- Covers the ejector and wiring on top of a robot's vacuum gripper.
- Datum: centre of the gripper body's top, z = 0. The body is 340 × 184 with R 29 corners.
- Body threads: M3 at x ±146, y ±71.
- Ejector: up to 42 high, y 11 to 42, with its silencer ending at x 143. It blows out up to 405 l/min.
- Stem to the robot: 34 across at x −45. Its flange, 63 across, starts at z 89.
- Air inlet M14 at x −98 and electrical socket M12 at x −118, both upright with nuts beneath, on a level face at z 45.
- Round lid: 66 across at x 55, z 82, with four 2.9 mm tapping screws on a 58 circle.
- Light knocks from cartons. Every gram comes off the payload.
- 500 a year.

Light weight and a closed, rounded shape call for a thin plastic shell. At 500 a year a mould pays only if it stays simple, so everything is drawn along z and there are no slides. Pins in the cavity shut on the core and form every opening.

The shell is ABS with 2 mm walls, 336 × 180 at the foot and 82 high, inside the body's outline and below the stem's flange. Seats and screw wells have 1 to 2° of draft. The pad for inlet and socket is 2.5 thick and level, so their nuts seat squarely. Deep wells bring the M3 screws down to the body, and four bosses take the lid's tapping screws.

Ninety-two holes of 2.5 mm let the exhaust out: 405 l/min through 452 mm² is about 15 m/s. The stem passes with 1 mm all round, so its load never reaches the hood.

The part in CadQuery (millimetres):

```python
"""Gripper hood."""

from math import copysign, cos, pi, radians, sin, sqrt, tan
import cadquery as cq


class STEM:
    x, d = -45, 34


class HOOD:
    wall, fullness = 2, 3.2
    cover_x, cover_d, cover_z = 55, 66, 82
    air_x, plug_x = -98, -118
    pad_z, pad = 45, 2.5
    screws = (146, 66)
    vent, vent_pitch = 2.5, 11


HOOD_ROWS = [(-168, 66, 3), (-167, 70, 12), (-164, 77, 22), (-158, 84, 30), (-150, 88, 36), (-138, 90, 40), (-118, 90, 43), (-90, 90, 44), (-62, 90, 45), (-36, 90, 48), (-10, 90, 60),
             (15, 90, 74), (40, 90, 82), (65, 90, 83), (90, 90, 81), (115, 90, 74), (137, 90, 62), (150, 88, 50), (158, 84, 39), (164, 77, 26), (167, 70, 13), (168, 66, 3)]  # x, half width, height


def polar(r, angle):
    return r * cos(radians(angle)), r * sin(radians(angle))


def pair(span, middle=0):
    return middle - span / 2, middle + span / 2


def drill(spots, d, start, depth):
    """Upright cylinders on the spots, from the height start; a negative depth goes down."""
    return cq.Workplane("XY", origin=(0, 0, start)).pushPoints(spots).circle(d / 2).extrude(depth)


HOOD_SPOTS = [(x, y) for x in pair(2 * HOOD.screws[0]) for y in pair(2 * HOOD.screws[1] + 10)]


def hood_body(wall=0):
    """The hood's outside, or with a wall the room under it: arches lofted along X."""
    wires, floor = [], -1 if wall else 0
    for x, half, height in HOOD_ROWS:
        x, half, height = x * (1 - wall / HOOD_ROWS[-1][0]), half - wall, height - wall * min(1, height / 36)
        arch = [cq.Vector(x, (half - 0.04 * height * sqrt(abs(sin(a)))) * copysign(abs(cos(a)) ** (2 / HOOD.fullness), cos(a)), floor + (height - floor) * abs(sin(a)) ** (2 / HOOD.fullness) * (0 < a < pi))
                for a in [radians(d) for d in (0, 6, 20, 40, 62, 80, 90, 100, 118, 140, 160, 174, 180)]]
        wires.append(cq.Wire.assembleEdges([cq.Edge.makeSpline(arch, parameters=list(range(len(arch)))), cq.Edge.makeLine(arch[-1], arch[0])]))
    return cq.Solid.makeLoft(wires)


COVER_SPOTS = [(HOOD.cover_x + x, y) for x, y in [polar(HOOD.cover_d / 2 - 4, 45 + 90 * k) for k in range(4)]]
VENTS = [(x0 + HOOD.vent_pitch * (i + j / 3), side * (y0 + step * j)) for side in (-1, 1) for x0, y0, step, columns, rows in ((18, 43, 6.5, 6, 5), (-73, 35, 11, 4, 4)) for i in range(columns) for j in range(rows)]


def drafted(x, y, d, start, end, draft):
    """An upright cone, d across at the height start, that widens toward the height end."""
    return cq.Solid.makeCone(d / 2, d / 2 + abs(end - start) * tan(radians(draft)), abs(end - start), cq.Vector(x, y, start), cq.Vector(0, 0, end - start))


def hood_skin(wall=0):
    """The body with the seats of cover and fittings and the wells of its screws."""
    pad_z = HOOD.pad_z - HOOD.pad * bool(wall)
    seats = [drafted(HOOD.cover_x, 0, HOOD.cover_d + 1 - 2 * wall, HOOD.cover_z + 3, 55, 2), *[drafted(x, 0, d - 2 * wall, pad_z, 30, 2) for x, d in ((HOOD.air_x, 26), (HOOD.plug_x, 24))]]
    wells = [drafted(HOOD.cover_x, 0, HOOD.cover_d + 3 + 2 * wall, HOOD.cover_z - wall, HOOD.cover_z + 6, 30), *[drafted(x, y, 6.5 + 1.5 * wall, 3 - 2 * wall, 60, 1) for x, y in HOOD_SPOTS]]
    return hood_body(wall).fuse(*seats).clean().cut(*wells).clean()


def hood_room():
    return hood_skin(HOOD.wall).cut(*[drafted(x, y, 7.5, HOOD.cover_z - 9, HOOD.cover_z, 1) for x, y in COVER_SPOTS])


hood = cq.Workplane(obj=hood_skin()).cut(cq.Workplane(obj=hood_room()))

for spots, d in (([(HOOD.cover_x, 0)], HOOD.cover_d - 20), ([(STEM.x, 0)], STEM.d + 2), ([(HOOD.air_x, 0)], 14.4), ([(HOOD.plug_x, 0)], 12.4), (VENTS, HOOD.vent)):
    hood = hood.cut(drill(spots, d, 3, HOOD.cover_z + 6))

hood = hood.cut(drill(HOOD_SPOTS, 3.9, 3, -3.6))
hood = hood.cut(drill(COVER_SPOTS, 2.3, HOOD.cover_z, -9.6))

result = hood
```
